A 6.2 t transfer cart is lifted empty by four fold-down rings, each in a pocket of its deck. This part ties one ring to the pocket's steel floor.

- The ring is forged from 22 mm round bar. Its hinge bar lies on the pocket's floor and has 48 mm of straight length.
- The ring must fold flat and swing up through 139°.
- The pocket is 39 mm deep, and nothing may stand above the deck. The hinge bar's axis is 50 mm from the nearest pocket wall.
- Slings hang vertically from a spreader. Two rings may have to carry everything: 30.4 kN on one.
- The ring comes closed, so it cannot be threaded through a hole.
- Indoors, driven over and knocked by loads.
- 120 a year.

A closed ring cannot enter a closed eye, so I make a saddle that drops over the hinge bar and is welded to the floor. The floor then closes the slot.

It is cut by laser from 25 mm S355 plate, which sits easily on the 48 mm straight of the bar. The slot is 23 mm wide with a round top, half a millimetre clear each side of the bar. The saddle is 38 mm high, 1 mm below the deck, which leaves 15.5 mm of steel over the bar. Taken as a simple beam across the slot, that crown sees 30.4 kN x 23 / 4 = 175 N m on 1,000 mm³, or 175 MPa, half of yield.

At 84 mm long it has two legs of 30.5 mm, with 20 MPa of tension in them, and stays 8 mm off the pocket's wall. The upper corners have a 30 mm radius, so that loads and slings slide off.

The part in build123d (millimetres):

```python
"""Lifting lug."""

from build123d import *

HEAVY = 25
RING_BAR = 22
LUG_L, LUG_H = 84, 38
CUT = Mode.SUBTRACT


def outline(*corners, plane=Plane.XY):
    """A sketch through corners; a third number rounds that corner."""
    with BuildSketch(plane) as shape:
        with BuildLine():
            Polyline(*[corner[:2] for corner in corners], close=True)
        make_face()
        for u, v, radius in (corner for corner in corners if len(corner) == 3):
            fillet(shape.vertices().sort_by_distance((u, v, 0))[0], radius)
    return shape.sketch


def mirrored(*half):
    """The corners of a symmetric outline, from those of its right half."""
    return [*half, *[(-u, *rest) for u, *rest in reversed(half)]]


def rod(d, start, end, *at, plane=Plane.XY, mode=Mode.ADD):
    """Round bosses or holes square to a plane."""
    with Locations(*[plane.location * Pos(u, v, (start + end) / 2) for u, v in at or [(0, 0)]]):
        Cylinder(d / 2, abs(end - start), mode=mode)


def holes(d, *at):
    """Holes through a plate."""
    rod(d, -HEAVY, HEAVY, *at, mode=CUT)


def block(xs, ys, zs, mode=Mode.ADD):
    """A box between limits; a single number is a width about the middle."""
    spans = [s if isinstance(s, tuple) else (-s / 2, s / 2) for s in (xs, ys, zs)]
    with Locations(tuple((a + b) / 2 for a, b in spans)):
        Box(*[abs(b - a) for a, b in spans], mode=mode)


with BuildPart() as lug:
    extrude(outline(*mirrored((LUG_L / 2, 0), (LUG_L / 2, LUG_H, 30))), HEAVY / 2, both=True)
    holes(RING_BAR + 1, (0, RING_BAR / 2))
    block(RING_BAR + 1, (0, RING_BAR / 2), HEAVY, CUT)

result = lug.part
```
